- The spine of a child's walking robot: everything on the back unit is fixed to it.
- Datum: centre line at hip-axis height; x sideways, z up, in mm.
- Behind it, with M5 threads: pelvic beam (±67, ±17); two handle clamps (±69.7, 117.8), (±87, 127.8), (±68.3, 140.1).
- Behind it, for M4 bolts: lower housing (±50, 68), (±38, 218); upper housing (±42, 284), (±42, 363). For small screws into the lower housing: (±30, −60).
- In front: a trunk wrap held by M4 screws at (±66, −42), (±66, 44), (±50, 98), and shoulder strap anchors, M6, at (±42, 343).
- The wrap and a cushion lie flat on the front from z = −56 to 216.
- Load: the whole child, 400 N, hanging 120 mm in front.
- Room: 260 mm wide, z from −75 to 390.
- 60 a year, indoors.

All the interfaces lie in one plane, so a flat plate does the job: 5 mm 7075-T6, laser-cut, then drilled, countersunk and tapped.

The outline follows the fixing points. It is 180 mm wide at the beam, about 203 mm at the handle clamps and 100 mm in the neck above. The neck is the narrowest part above the beam. If the whole 400 N × 120 mm = 48 Nm passed through it, the section through the countersinks at z = 218, 82 mm net, would see 48,000 / (82 × 5² / 6) = 140 MPa. That is well below what 7075-T6 bears.

The beam's and clamps' screws and the lower housing's M4 are countersunk from the front, because wrap and cushion lie on them. The wrap's M4 and the anchors' M6 thread straight into the plate, so these need no nuts behind. A 104 × 32 mm window near the lower end takes out about 45 g.

CAD program (OpenSCAD, mm):

```openscad
// Back plate. Lies flat; its top face looks at the wearer. Y is the height above the floor: the brief's z + 588 (HIP_Z).

$fn = 96;
eps = 0.01;

ANKLE_Z = 78;
SHANK = 240;
THIGH = 270;
KNEE_Z = ANKLE_Z + SHANK;
HIP_Z = KNEE_Z + THIGH;
CLEAR = [[3, 3.4], [4, 4.5], [5, 5.5]];
SINK = 2.24;
PLATE_T = 5;
PLATE_HALF = [[90, 520, 10], [90, 650, 10], [62, 680, 12], [104, 712, 10], [84, 756, 10], [50, 800, 20], [50, 962, 8]];
PLATE_WINDOWS = [[0, 572, 104, 32, 12]];
BEAM_SCREWS = [for (x = [-67, 67], z = [-17, 17]) [x, z]];
ANCHOR_X = 42;
ANCHOR_Z = 931;
UPPER_BOLTS = [for (s = [1, -1], z = [872, 951]) [s * ANCHOR_X, z]];
LOWER_BOLTS = [for (s = [1, -1], p = [[50, 656], [38, 806]]) [s * p.x, p.y]];
FOOT_POSTS = [[30, 528], [-30, 528]];
TUBE_START = [58, 706];
TUBE_RISE = 30;
TUBE_CLAMP_AT = 20;
TUBE_FEET = [[-6, -10], [-6, 10], [14, 0]];
WRAP_SCREWS = [for (s = [1, -1], p = [[66, 546], [66, 632], [50, 686]]) [s * p.x, p.y]];

function polar(r, angle) = [r * cos(angle), r * sin(angle)];

function unit(v) = v / norm(v);

// The rows of a right half, followed by their mirror image.
function both_sides(half) = concat(
    half,
    [for (k = [len(half) - 1 : -1 : 0]) [-half[k][0], half[k][1], half[k][2]]]
);

// Points along the arc that rounds a corner (x, y, radius).
function corner(before, at, after) =
    let (
        p = [at[0], at[1]],
        r = at[2],
        u = unit(p - [before[0], before[1]]),
        v = unit([after[0], after[1]] - p),
        turn = atan2(cross(u, v), u * v),
        side = sign(turn),
        heading = atan2(u[1], u[0]),
        start = p - u * r * tan(abs(turn) / 2),
        centre = start + side * polar(r, heading + 90),
        steps = ceil(abs(turn) * $fn / 360)
    )
    [for (i = [0 : steps]) centre + side * polar(r, heading - 90 + turn * i / steps)];

// A polygon (x, y, corner radius).
module outline(rows) {
    n = len(rows);
    polygon([
        for (k = [0 : n - 1])
            each corner(rows[(k + n - 1) % n], rows[k], rows[(k + 1) % n])
    ]);
}

// A rectangle with round corners about x, y.
module pane(x, y, w, h, r) {
    outline([for (c = [[-1, -1], [1, -1], [1, 1], [-1, 1]]) [x + c[0] * w / 2, y + c[1] * h / 2, r]]);
}

// Holes through the plate.
module holes(points, d) {
    for (p = points)
        translate([p[0], p[1], -eps])
            cylinder(d = d, h = PLATE_T + 2 * eps);
}

// Holes for M screws, with a 90 degree mouth in the top face.
module countersunk(points, m) {
    d = lookup(m, CLEAR);
    depth = (SINK * m - d) / 2;
    holes(points, d);
    for (p = points)
        translate([p[0], p[1], PLATE_T - depth])
            cylinder(r1 = d / 2, r2 = d / 2 + depth + eps, h = depth + eps);
}

ANCHORS = [[ANCHOR_X, ANCHOR_Z], [-ANCHOR_X, ANCHOR_Z]];

// A foot of a handle tube's clamp: y across the tube, z along it, from the middle of the clamp.
function tube_foot(side, y, z) =
    let (p = TUBE_START + polar(TUBE_CLAMP_AT + z, TUBE_RISE) + polar(y, TUBE_RISE + 90))
    [side * p[0], p[1]];

FRAME_SCREWS = concat(
    [for (p = BEAM_SCREWS) [p[0], HIP_Z + p[1]]],
    [for (s = [1, -1], f = TUBE_FEET) tube_foot(s, f[0], f[1])]
);

difference() {
    linear_extrude(PLATE_T)
        difference() {
            outline(both_sides(PLATE_HALF));
            for (w = PLATE_WINDOWS)
                pane(w[0], w[1], w[2], w[3], w[4]);
        }
    countersunk(FRAME_SCREWS, 5);
    countersunk(LOWER_BOLTS, 4);
    holes(UPPER_BOLTS, lookup(4, CLEAR));
    holes(WRAP_SCREWS, 4);
    holes(ANCHORS, 6);
    holes(FOOT_POSTS, lookup(3, CLEAR));
}
```
